Six small idlers guide a roller chain and a round drive belt on the side plates of a chocolate machine. Each idler is a plain acetal roller, 16 mm outside, bore 10.2, 19.4 mm long. We need the fixed axle that it turns on.

The plates are 6 mm thick. Five places have a tapped M5 hole; the sixth has an upright slot 5.5 mm wide, in which the idler is set to tension the chain. The chain runs 14 mm from the plate's face and the round belt 11.5 mm. A jammed chain can load a roller with up to 500 N. Nothing may stand out past the roller's 16 mm outline, or chain and belt can't be slipped on over it. Rollers run dry, and those on the round belt turn at about 600 rpm. The same axle should suit all six places, which makes 240 a year.

One turned 304 sleeve with a head fits all six places, because the bolt through it does the adapting: into the thread at five, through the slot to a nut at the sixth. Its bore is 5.5 mm for an M5 bolt.

The journal is 9.95 mm, which leaves the roller 0.25 mm, and 20 mm long, so the roller has 0.6 mm of end play when the bolt is tight. The head is 14 mm across and 4 mm thick: wider than the roller's bore, narrower than its outside.

The worst load tips the sleeve on its foot: 500 N × 14 mm = 7 N m. Over a 5 mm radius the bolt must hold more than 1,400 N. An M5 tightened to 3.5 N m gives about 3,500 N, so the foot stays down.

CAD program (FreeCAD, mm):

```python
"""Jockey pin."""

import FreeCAD as App
import Part
from FreeCAD import Vector

CLEAR = {3: 3.4, 4: 4.5, 5: 5.5, 6: 6.6, 8: 9, 10: 11}
HUB_BORE = 10
JOURNAL = HUB_BORE - 0.05
JOCKEY_L = 20
JOCKEY_HEAD = (14, 4)


head, top = JOCKEY_HEAD[0], JOCKEY_L + JOCKEY_HEAD[1]
pin = Part.makeCylinder(JOURNAL / 2, JOCKEY_L).multiFuse([
    Part.makeCylinder(head / 2, JOCKEY_HEAD[1] - 0.5, Vector(0, 0, JOCKEY_L)),
    Part.makeCone(head / 2, (head - 1) / 2, 0.5, Vector(0, 0, top - 0.5)),
])
pin = pin.cut(Part.makeCylinder(CLEAR[5] / 2, top + 2, Vector(0, 0, -1)))

result = pin.removeSplitter()
Part.show(result)
```
